Lower half of a cabinet-mounted control unit. Datum: centre of the underside, z up, rail along x. Sizes in mm.
- Hang on a 35 x 7.5 top-hat rail (lips 1 thick), or take four M4 screws on 105 x 70.
- Circuit board: 87.5 x 85, underside at z 10.5, 2.9 x 9.5 tapping screws on 79 x 50. Its corners are cut away round the cover posts, beyond x ±36.5 (front left -32) and y ±30.
- Cover: meets it at z 13.5, 95 x 89.5 outside, wall 1.8; the same screws on 84.8 x 79.2, seats at z 23.
- Latch under the floor: deck 30.4 wide, z 2.0 to 3.6; shoulders at y -37, travel 3 outward; tab 11 wide. Its barb, 10 wide, rises to z 4.5 and must stop at y -21.5. Two springs at x ±10, z 2.45 push it inward from y -40.
- Mains wires enter at the rear, x -19 to 27, above z 12.5.
- Pull off the rail: 150 N, half through the latch. On the latch's outward stop: 100 N.
- Cabinet air to 45 °C, flame-retardant; 10,000 a year.

The base joins rail, latch, board and cover, so one injection moulding in ABS V0 carries all their seats. Walls are about 1.8 mm with 1° of draft.

The rail channel is 35.6 mm wide and 3.8 deep. Two hooks, 12 long and 2.6 thick, reach 2 mm under the upper flange and leave a 1.2 slot for the 1 mm lip. At 37.5 N each they see 6 MPa at most. Two lips, 15 long, carry the latch's deck. Windows in the floor above hooks and lips let the mould's core form them without slides.

A further window ends at y -21.5 and stops the barb. Two walls at y -40 seat the springs and end the outward stroke; 50 N each gives 50 × 3.7 / 5.4 mm³ = 34 MPa at most.

The side ledges are hollow, with solid bosses round the 4.5 mm panel holes. Posts and bosses have 2.3 mm pilots for the 2.9 screws. A 1.5 mm lip on each side locates the cover with 0.2 play. The rear rim drops to z 12.3 for the mains wires.

The model, in CadQuery:

```python
"""Base."""

from math import radians, tan
import cadquery as cq

WIDTH = 115
DEPTH = 90
WALL, ROOT_R, DRAFT, PIN_DRAFT, PLAY = 1.8, 0.5, 1, 0.5, 0.2
LEAN = tan(radians(DRAFT))
LEDGE_Z, SEAM_Z, CORNER_R = 10, 13.5, 1.5
COVER_W, COVER_D = 95, DEPTH - 2 * SEAM_Z * LEAN  # at the seam
LIP_T, LIP_H, LIP_L = 1.3, 1.5, 70  # stepped rim
PANEL_PITCH, PANEL_HOLE, PANEL_BOSS = (105, 70), 4.5, 7.5  # panel feet for M4 screws
TOWER_PITCH = (84.8, 79.2)
POST_Z = 23
POST_D = 5.8
PEDESTAL = 8.4
SPRUE_AT, SPRUE_D, DIMPLE_D, DIMPLE_H = (0, 27.5), 4, 9, 0.6
SCREW_L = 9.5
PILOT = 2.3
CHANNEL_W, CHANNEL_Z, RAIL_SLOT = 35.6, 3.8, 1.2
HOOK_X, HOOK_L, HOOK_REACH, HOOK_LEAD = 36, 12, 2, 1.2
HOOK_Z = CHANNEL_Z - RAIL_SLOT
NOTCH_W = 31
ROOT_IN = 0.5  # hooks and guide lips run so far into their walls
GUIDE_Y, GUIDE_L, GUIDE_REACH, GUIDE_Z = -26.5, 15, 2, 1.9
TAB_W = 11
SHOULDER_Y = -37
TRAVEL = 3
STOP_Y = SHOULDER_Y - TRAVEL
TONGUE_W = 10
BARB_Y = -21.5
BARB_L = 2.5
BOARD_Z = 10.5
BOARD_T = 1.6
BOARD_TOP = BOARD_Z + BOARD_T
BOARD_PITCH = (79, 50)
REST_XS, REST_Y, REST_T = (-22, 22), 39.5, 1.2  # ribs under the terminal rows
MAINS_PITCH = 7.62
MAINS_X = 4
MAINS_WINDOW = 6 * MAINS_PITCH + 1.5


def corners(pitch_x, pitch_y):
    """Four places about the origin: front left, front right, rear left, rear right."""
    return [(i * pitch_x / 2, j * pitch_y / 2) for j in (-1, 1) for i in (-1, 1)]


def row(x, y, pitch, count):
    return [(x + (k - (count - 1) / 2) * pitch, y) for k in range(count)]


def about(origin, places):
    return [(origin[0] + x, origin[1] + y) for x, y in places]


TOWERS, PANEL_HOLES, BOARD_SCREWS = corners(*TOWER_PITCH), corners(*PANEL_PITCH), corners(*BOARD_PITCH)
HOOKS = [(x, (CHANNEL_W - HOOK_REACH) / 2) for x in (-HOOK_X, HOOK_X)]
GUIDES = row(0, GUIDE_Y, NOTCH_W - GUIDE_REACH, 2)
ROOM_W = COVER_W - 2 * (WALL + PLAY + LIP_T)


def block(w, d, z0, z1, at=((0, 0),), r=0, draft=DRAFT, ease=0):
    """Rectangular pads or pockets, w x d at z0; their sides lean in by the draft, and their far edges are rounded by ease."""
    plan = cq.Sketch().push(at).rect(w, d).reset()
    if r:
        plan = plan.vertices().fillet(r).reset()
    pads = cq.Workplane("XY", origin=(0, 0, z0)).placeSketch(plan).extrude(z1 - z0, taper=draft)
    if ease:
        pads = pads.faces(">Z" if z1 > z0 else "<Z").edges().fillet(ease)
    return pads


def boss(d, z0, z1, at=((0, 0),), draft=PIN_DRAFT):
    """Round bosses or holes, d across at z0."""
    return cq.Workplane("XY", origin=(0, 0, z0)).pushPoints(at).circle(d / 2).extrude(z1 - z0, taper=draft)


def base_hollows():
    # Cored out from below: ledges, rail channel, latch recess and post pedestals
    inner, outer = ROOM_W / 2 + WALL, WIDTH / 2 - WALL
    return (
        block(outer - inner, DEPTH - 2 * WALL, 0, LEDGE_Z - WALL, row(0, 0, outer + inner, 2), r=1, ease=ROOT_R)
        .cut(block(PANEL_BOSS + WALL, PANEL_BOSS, LEDGE_Z, 0, corners(PANEL_PITCH[0] + WALL, PANEL_PITCH[1]), r=3))
        .union(block(2 * WIDTH, CHANNEL_W, 0, CHANNEL_Z))
        .union(block(NOTCH_W, DEPTH, 0, CHANNEL_Z, [(0, -DEPTH / 2)]))
        .union(block(POST_D - 1, POST_D - 0.2, 0, SEAM_Z - WALL, corners(TOWER_PITCH[0] - 1, TOWER_PITCH[1]), r=1, ease=ROOT_R))
        # The sprue's stub stays inside this dimple, clear of the panel
        .union(boss(DIMPLE_D, 0, DIMPLE_H, [SPRUE_AT], draft=45))
        .cut(boss(SPRUE_D, DIMPLE_H, 0.1, [SPRUE_AT]))
    )


def base_windows():
    # Windows in the floor, through which the tops of the hooks and guide lips are moulded
    return block(HOOK_L + 1, HOOK_REACH + 0.6, CHANNEL_Z + WALL, HOOK_Z, about((0, -0.2), HOOKS)).union(
        block(GUIDE_REACH + 0.6, GUIDE_L + 1, CHANNEL_Z + WALL, GUIDE_Z, [(x - 0.2 * x / abs(x), y) for x, y in GUIDES])
    )


roof, room_d = CHANNEL_Z + WALL, COVER_D - 2 * WALL
rests = [(x, side * (REST_Y + room_d / 2 + 0.5) / 2) for x in REST_XS for side in (-1, 1)]
base = (
    # Ledges, tray and the lips that locate the cover
    block(WIDTH, DEPTH, 0, LEDGE_Z, r=CORNER_R)
    .union(block(COVER_W + 2 * SEAM_Z * LEAN, DEPTH, 0, SEAM_Z, r=CORNER_R))
    .cut(block(ROOM_W, room_d, SEAM_Z, WALL, ease=ROOT_R))
    .union(block(LIP_T, LIP_L, SEAM_Z, SEAM_Z + LIP_H, row(0, 0, ROOM_W + LIP_T, 2)))
    # The rim is lowered for the mains wires and their ferrules
    .cut(block(MAINS_WINDOW, 2 * WALL, SEAM_Z, BOARD_TOP + PLAY, [(MAINS_X, room_d / 2 + WALL / 2)]))
    # Raised floor over rail, latch and sprue
    .union(boss(DIMPLE_D + WALL, WALL, WALL + DIMPLE_H, [SPRUE_AT], draft=45))
    .union(block(ROOM_W + WALL, CHANNEL_W + 2 * WALL, WALL, roof))
    .union(block(NOTCH_W + 2 * WALL, room_d / 2 + 0.5, WALL, roof, [(0, -room_d / 4)]))
    # Cover posts on corner pedestals, board bosses and rests
    .union(block(PEDESTAL, PEDESTAL, WALL, SEAM_Z, TOWERS, r=2))
    .union(boss(POST_D + 0.2, SEAM_Z, POST_Z, TOWERS))
    .cut(boss(PILOT, POST_Z, SEAM_Z, TOWERS))
    .union(boss(POST_D + 0.4, WALL, BOARD_Z, BOARD_SCREWS))
    .cut(boss(PILOT, BOARD_Z, BOARD_TOP - SCREW_L - 0.7, BOARD_SCREWS))
    .union(block(REST_T, room_d / 2 + 0.5 - REST_Y, WALL, BOARD_Z, rests, draft=PIN_DRAFT))
    .cut(base_hollows())
    .cut(boss(PANEL_HOLE, 0, LEDGE_Z, PANEL_HOLES, draft=-PIN_DRAFT))
)

# Fixed hooks with a lead-in, latch guides and the wall that seats the springs
root, tip = CHANNEL_W / 2 + ROOT_IN, CHANNEL_W / 2 - HOOK_REACH
hook = (
    cq.Workplane("YZ")
    .polyline([(root, 0), (root, HOOK_Z), (tip, HOOK_Z), (tip, HOOK_LEAD), (tip + HOOK_LEAD, 0)])
    .close()
    .extrude(HOOK_L / 2, both=True)
)
seat_w = (NOTCH_W - TAB_W) / 2
base = (
    base.union(hook.translate((-HOOK_X, 0, 0)))
    .union(hook.translate((HOOK_X, 0, 0)))
    .union(block(GUIDE_REACH + ROOT_IN, GUIDE_L, GUIDE_Z, 0, row(0, GUIDE_Y, NOTCH_W - GUIDE_REACH + ROOT_IN, 2)))
    .union(block(seat_w, WALL, CHANNEL_Z, 0, row(0, STOP_Y - WALL / 2, TAB_W + 3 * PLAY + seat_w, 2), draft=PIN_DRAFT))
    .cut(base_windows())
)

# The latch's barb runs in this window, whose inner end is the stop at rest
run = BARB_L + TRAVEL + 0.5
base = base.cut(block(TONGUE_W + 1, run, roof, CHANNEL_Z, [(0, BARB_Y - run / 2)]))

result = base
```
